A pump has a pad at its rear for an auxiliary pump. Most leave the factory without one, and the opening must then be closed.

- Pad: flat, SAE A two-bolt, with a bore of 82.6 mm on the datum axis and two 3/8-16 threads at ±53.2 mm from it.
- An O-ring, 82.27 × 1.78, lies in a seat in the pad, 87.1 mm across and 1.3 deep. The cover must keep it squeezed.
- Oil behind it at up to 2 bar.
- The pad's face is a 97 mm circle with two ears, 130 mm over their tips.
- Outdoor use, with dust and wet grass.
- The customer takes it off to fit an auxiliary pump.
- 6,000 a year, as cheap as the job allows.

A flat plate is enough, because the O-ring's seat is in the pad. At 2 bar the oil pushes with 0.2 × 5,960 mm² = 1.2 kN, shared by two screws.

Stiffness matters more than strength, since the plate bows between the screws. At 4 mm thick I estimate 0.13 mm of bow, still to be tested. The O-ring starts with 0.48 mm of squeeze and keeps about 0.35, or 20% of its cord.

The cover is blanked from S235 sheet in one stroke, outline and both holes together, then tumbled and zinc plated against the wet. The outline follows the pad, which leaves a land of 5 mm outside the O-ring's seat. Holes of 10.5 give the 3/8 screws 1 mm of play; nothing needs centring.

The part in FreeCAD (millimetres):

```python
"""Rear cover."""

import math

import FreeCAD as App
import Part
from FreeCAD import Vector

BOLT_SPAN = 106.4
FLANGE_R = 48.5
FLANGE_TIP = 65
REAR_COVER_T, REAR_COVER_HOLE = 4, 10.5

# Flanks leave the round body tangentially at 60 degrees and end on the tip circle
body_angle = math.radians(60)
tip_angle = body_angle - math.acos(FLANGE_R / FLANGE_TIP)
bx, by = FLANGE_R * math.cos(body_angle), FLANGE_R * math.sin(body_angle)
tx, ty = FLANGE_TIP * math.cos(tip_angle), FLANGE_TIP * math.sin(tip_angle)

outline = Part.Wire([
    Part.LineSegment(Vector(bx, by, 0), Vector(tx, ty, 0)).toShape(),
    Part.Arc(Vector(tx, ty, 0), Vector(FLANGE_TIP, 0, 0), Vector(tx, -ty, 0)).toShape(),
    Part.LineSegment(Vector(tx, -ty, 0), Vector(bx, -by, 0)).toShape(),
    Part.Arc(Vector(bx, -by, 0), Vector(0, -FLANGE_R, 0), Vector(-bx, -by, 0)).toShape(),
    Part.LineSegment(Vector(-bx, -by, 0), Vector(-tx, -ty, 0)).toShape(),
    Part.Arc(Vector(-tx, -ty, 0), Vector(-FLANGE_TIP, 0, 0), Vector(-tx, ty, 0)).toShape(),
    Part.LineSegment(Vector(-tx, ty, 0), Vector(-bx, by, 0)).toShape(),
    Part.Arc(Vector(-bx, by, 0), Vector(0, FLANGE_R, 0), Vector(bx, by, 0)).toShape(),
])
cover = Part.Face(outline).extrude(Vector(0, 0, REAR_COVER_T))

tip_corners = [
    e for e in cover.Edges
    if e.BoundBox.ZLength > REAR_COVER_T / 2 and abs(e.CenterOfMass.x) > FLANGE_R
]
cover = cover.makeFillet(12, tip_corners)

holes = [
    Part.makeCylinder(REAR_COVER_HOLE / 2, REAR_COVER_T + 2, Vector(x, 0, -1))
    for x in (-BOLT_SPAN / 2, BOLT_SPAN / 2)
]

result = cover.cut(holes)
Part.show(result)
```
